Job: carry a gear case behind a fixed post, and stop the joint's forward swing.

Datum: the joint's axis at the post's inboard face. The post is upright and 50 mm square in plan: 25 to the front and rear of that axis, and 50 outboard from the datum. It stands from 25 below the axis to 86 above, and its inboard face is grooved for the stop sleeve. Fix to its rear face, where a 42 mm bearing bore leaves only 4 mm of wall at axis height.

- Pinion bearing, 32 x 7: 46.5 rearward, 8.2 below, its open side at 56.5 outboard; 730 N radial
- The case seats on that same plane with two 4 mm dowels, 5 proud, and two M4 screws, on a 22.5 radius about the pinion. They lie 25 and 70 degrees either side of the line from joint axis through pinion.
- A stop sleeve, 16 mm across, circles the axis at radius 45 and reaches 8.5 outboard. Halt it 38.6 rearward and 23.2 below, moving down; 960 N.
- Beyond 50 outboard, stay below 22 up.

Two a year, indoors.

Two jobs lie at opposite faces of the post, so I join them with one 8 mm plate along its rear face and mill the whole from a block of 6061-T6. Four M5 screws and two dowels hold it. I put them 19.5 below and 25 above the axis, where the post is solid beside its bore.

At the outboard end a 10.5 mm wall reaches back to 75 behind the axis. Its bearing seat is 7 deep, with a 28 mm recess behind so that only the outer ring bears; 2.5 mm of floor closes it. The wall ends 19 above the axis, under the 22 allowed.

At the inboard end a ledge 13 mm wide stands out to 41 behind the axis. An arc groove, 16.5 wide and 9.5 deep, ends in it, so the sleeve meets a round seat and not an edge. The groove is cut from one end and the bearing seat bored from the other.

The model, in FreeCAD:

```python
"""Shoulder bracket. Carries the flexion drive's case and inner bearing; its ledge is the forward stop.

x points forward, y inboard and z up. The origin lies on the joint's axis, 238 inboard of the post's inboard face."""

import math
import FreeCAD as App
import Part
from FreeCAD import Vector

FLEXION = "shoulder flexion"
RANGE = {FLEXION: (-25, 110)}  # from the hanging arm, palm inward
OVERRUN = 1  # degrees from the end of a range to its stop
X, Y, Z = Vector(1, 0, 0), Vector(0, 1, 0), Vector(0, 0, 1)


def polar(radius, angle):
    return radius * math.cos(math.radians(angle)), radius * math.sin(math.radians(angle))


PITCH = {4: 0.7}
CLEARANCE = {5: 5.5}
LEAD_IN = 0.4
TIGHT, LOOSE = 0.02, 0.03  # a dowel's hole is reamed this much under, and the one that slips over it this much over
BEARING_OUTSIDE, BEARING_WIDTH = 32, 7  # 6804
BEARING_SEAT = BEARING_OUTSIDE - 0.02  # the housing's bore, N7
STOP_SLEEVE, STOP_LONG = 16, 9
TRACK_PLAY = 0.5
WHEEL_FACE = 15
SHOULDER_MESH = 1.5 * (45 + 18) / 2
CASE_CIRCLE = 22.5
WHEEL_LEVEL = 13
CAP_LEVEL = 29
CAP_TOP = 39.5
HEAD_SUNK = 0.2
CASE_SCREW_M, CASE_SCREW_LENGTH = 4, 35
DOWEL_D, DOWEL_PROUD = 4, 5
POST = 50
POST_IN = -238
POST_OUT = POST_IN - POST
POST_MID = POST_IN - POST / 2
PLATE_T = 6
CROSS_OUT = POST_IN + 2
CROSS_T = 12
CROSS_IN = CROSS_OUT + CROSS_T
SHORT_SPACER = PLATE_T + 1.5
SHAFT_WHEEL = CROSS_IN - POST_OUT + SHORT_SPACER
SHAFT_END = SHAFT_WHEEL + WHEEL_LEVEL + WHEEL_FACE
FLEXION_STOP = (45, 100)
FLEXION_BEARING, CASE_OUT = 190, CROSS_IN - SHAFT_END  # of the pinion about the axis, from +x
FLEXION_DRIVE = (App.Placement(Vector(0, CASE_OUT, 0), App.Rotation(X, -90))
                 * App.Placement(Vector(0, 0, 0), App.Rotation(Z, -FLEXION_BEARING))
                 * App.Placement(Vector(SHOULDER_MESH, 0, 0), App.Rotation()))
BRACKET_T, BRACKET_LOW, BRACKET_TOP, BRACKET_BACK, BRACKET_EAR = 8, -36, 30, -75, 19
BRACKET_LEDGE = (-41, -251, -18)  # x, y and top of the ledge that ends the flexion
BRACKET_LEVELS = (-19.5, 25)
BRACKET_SCREW_M, BRACKET_SCREW_LENGTH = 5, 16
BRACKET_SCREWS = [Vector(-POST / 2 - BRACKET_T, POST_MID + y, z) for y in (-8, 7) for z in BRACKET_LEVELS]
BRACKET_DOWELS = [Vector(-POST / 2, POST_MID - 0.5, z) for z in BRACKET_LEVELS]


def block(x0, x1, y0, y1, z0, z1):
    return Part.makeBox(x1 - x0, y1 - y0, z1 - z0, Vector(x0, y0, z0))


def holes(spots, way, d, depth):
    """Cylinders that run that way from the spots."""
    return [Part.makeCylinder(d / 2, depth, spot, way) for spot in spots]


def on_case(angles, level):
    """Spots on the case's circle of screws and dowels."""
    return [FLEXION_DRIVE.multVec(Vector(*polar(CASE_CIRCLE, a), level)) for a in angles]


def bearing_seat(spot, way, lip, through):
    """A fitted bore with its lead-in, and the relief behind it."""
    r = BEARING_SEAT / 2
    return [Part.makeCylinder(r, BEARING_WIDTH, spot, way),
            Part.makeCone(r + LEAD_IN, r - LEAD_IN, 2 * LEAD_IN, spot, way),
            Part.makeCylinder(lip / 2, through, spot, way)]


def stop_groove(radius, start, end, width, depth):
    """The arc that a stop pin runs in, cut from the post's inboard face."""
    def at(r, angle):
        x, z = polar(r, angle)
        return Vector(x, POST_IN, z)

    def tip(angle, turn):
        x, z = polar(width / 2, angle + turn)
        return at(radius, angle) + Vector(x, 0, z)

    inner, outer, middle = radius - width / 2, radius + width / 2, (start + end) / 2
    arcs = [Part.Arc(at(outer, start), at(outer, middle), at(outer, end)),
            Part.Arc(at(outer, end), tip(end, 90), at(inner, end)),
            Part.Arc(at(inner, end), at(inner, middle), at(inner, start)),
            Part.Arc(at(inner, start), tip(start, -90), at(outer, start))]
    return Part.Face(Part.Wire([arc.toShape() for arc in arcs])).extrude(Y * -depth)


side, (ledge, ledge_out, ledge_top), out, back = -POST / 2, BRACKET_LEDGE, CASE_OUT + CAP_LEVEL, CASE_OUT + CAP_TOP

# Side wall
corners = [(out, BRACKET_LOW), (back, BRACKET_LOW), (back, -POST / 2), (ledge_out, -POST / 2), (ledge_out, BRACKET_LOW), (POST_IN, BRACKET_LOW),
           (POST_IN, BRACKET_TOP), (back, BRACKET_TOP), (back, BRACKET_EAR), (out, BRACKET_EAR)]
points = [Vector(side, y, z) for y, z in corners]
wall = Part.Face(Part.makePolygon(points + points[:1])).extrude(X * -BRACKET_T)
rounded = [Vector(side - BRACKET_T / 2, y, z) for y, z in ((back, -POST / 2), (ledge_out, -POST / 2), (back, BRACKET_EAR))]
wall = wall.makeFillet(6.5, [e for e in wall.Edges if any((e.CenterOfMass - p).Length < 0.01 for p in rounded)])

# Bearing plate and ledge
bracket = wall.multiFuse([
    block(BRACKET_BACK, side, out, back, BRACKET_LOW, BRACKET_EAR),
    block(ledge, side, ledge_out, POST_IN, BRACKET_LOW, ledge_top),
]).removeSplitter()

# The sleeve cushions the stop; once it is flat, the pin bears on the groove's end.
track_radius, track_start = FLEXION_STOP
beyond = OVERRUN - math.degrees(TRACK_PLAY / 2 / track_radius)
bracket = bracket.cut(stop_groove(track_radius, track_start + RANGE[FLEXION][0] - beyond, track_start + RANGE[FLEXION][1] + beyond,
                                  STOP_SLEEVE + TRACK_PLAY, STOP_LONG + TRACK_PLAY))

# The pinion's second bearing, and the case's screws
for tool in bearing_seat(FLEXION_DRIVE.multVec(Vector(0, 0, CAP_LEVEL)), Y, BEARING_OUTSIDE - 4, BEARING_WIDTH + 1):
    bracket = bracket.cut(tool)
# Threads that run four pitches beyond the screws' tips
cuts = holes(on_case((-70, 70), 4 + HEAD_SUNK - 1), Y, CASE_SCREW_M, 1 + CASE_SCREW_LENGTH + 4 * PITCH[CASE_SCREW_M])
cuts += holes(on_case((-25, 25), CAP_LEVEL), Y, DOWEL_D + LOOSE, DOWEL_PROUD + 1)
cuts += holes(BRACKET_DOWELS, -X, DOWEL_D - TIGHT, BRACKET_T)
cuts += holes(BRACKET_SCREWS, X, CLEARANCE[BRACKET_SCREW_M], BRACKET_SCREW_LENGTH)
for tool in cuts:
    bracket = bracket.cut(tool)

result = bracket.removeSplitter()
Part.show(result)
```
